The foam on a chair's arm needs a fabric skin. The foam is a slit tube with a 9.5 mm wall, 280 long, already in place on a 24 mm arm that is closed at both ends, so the skin has to go on from the side. It should squeeze the foam slightly, to help it grip.

Two bought items are sewn to it while it lies flat: a hook-and-loop pair, 10 wide, 255 long and 2 thick when shut, and a 22 mm binding tape folded over each end. The join must stay off the top of the arm, where the forearm rests. Rain, sun and sweat are to be expected. We make 100,000 a year in a sewing room.

A plain rectangle is enough, about 151 x 280 and die cut from coated polyester 0.6 thick. It stays flat for all its sewing and is wrapped round the foam by hand.

Closed, it measures 40 inside, so it presses the 9.5 foam to 8 all round but for the bottom sixth, above the fin, where the cloth stands off and presses less or not at all. The two long edges come together in a fin that points straight down from the arm, away from the forearm. The fin is 11 deep, just enough to hold the 10 mm tape, and its two layers are spaced for the tape's 2 mm.

The cloth leaves the round of the foam in two straight flanks that run into the fin, so pulling the edges together tightens the whole skin. Its length equals the foam's, so the ends finish level.

The model, in FreeCAD:

```python
"""Arm cover, drawn closed. The arm's axis is Y, with the origin at the middle of the foam; the fin points to -X, which is down on the chair."""

import FreeCAD as App
import Part
from FreeCAD import Vector
from math import cos, radians, sin

TUBE_D = 24
TUBE_R = TUBE_D / 2
CLOTH_T = 0.6
PLY = CLOTH_T + 0.04  # middle to middle of two layers
PAD_LENGTH = 280
FOAM_R = TUBE_R + 8
FIN, FIN_ANGLE, FIN_NECK = 11, 60, 3  # the cover's edges meet in a fin under the arm
TAPE_T = 2


def beside(run, gap):
    """The same run of cloth, this far to its right."""
    return [(length + gap * radians(turn), turn) for length, turn in run]


def sleeve(radius, angle, neck, lap, apart, ease=0):
    """Cloth that leaves its seam, runs round a tube and comes back to lap on itself, as (length, turn) along its middle;
    the lapped layers lie so far apart, and the tube can move outward by ease. Also gives the distance from the tube's axis to the seam."""
    a, r = radians(angle), radius + CLOTH_T / 2
    flank = (r * cos(a) - apart / 2 - neck * (1 - cos(a))) / sin(a)
    side = [(neck * a, -angle), (flank, 0)]
    if ease:
        side += [(r * a, angle), (ease, 0)]
    turn = 180 - 2 * sum(bend for _, bend in side)
    return [*side, (r * radians(turn), turn), *side[::-1], (lap, 0)], (neck + r) * sin(a) + flank * cos(a)


def polar(length, angle):
    """A step in the XZ plane, its angle taken from +X towards +Z."""
    return Vector(length * cos(radians(angle)), 0, length * sin(radians(angle)))


COVER_PLY = PLY + TAPE_T
COVER_SLEEVE, COVER_REACH = sleeve(FOAM_R, FIN_ANGLE, FIN_NECK, FIN, COVER_PLY)
COVER_RUN = [(FIN, 0), *COVER_SLEEVE]
COVER_START = (-COVER_REACH - FIN, -COVER_PLY / 2)
run = COVER_RUN
start = COVER_START
width = PAD_LENGTH
thickness = CLOTH_T

# out along one face of the cloth, across its end and back along the other
back = [(length, -turn) for length, turn in reversed(run)]
point = Vector(start[0], -width / 2, start[1] - thickness / 2)
edges = []
heading = 0
for way in (run, back):
    for length, turn in beside(way, thickness / 2):
        if turn:
            radius = length / radians(turn)
            middle = point + polar(2 * radius * sin(radians(turn / 4)), heading + turn / 4)
            end = point + polar(2 * radius * sin(radians(turn / 2)), heading + turn / 2)
            edges.append(Part.Arc(point, middle, end).toShape())
        else:
            end = point + polar(length, heading)
            edges.append(Part.LineSegment(point, end).toShape())
        point = end
        heading += turn
    end = point + polar(thickness, heading + 90)
    edges.append(Part.LineSegment(point, end).toShape())
    point = end
    heading += 180

result = Part.Face(Part.Wire(edges)).extrude(Vector(0, width, 0))
Part.show(result)
```
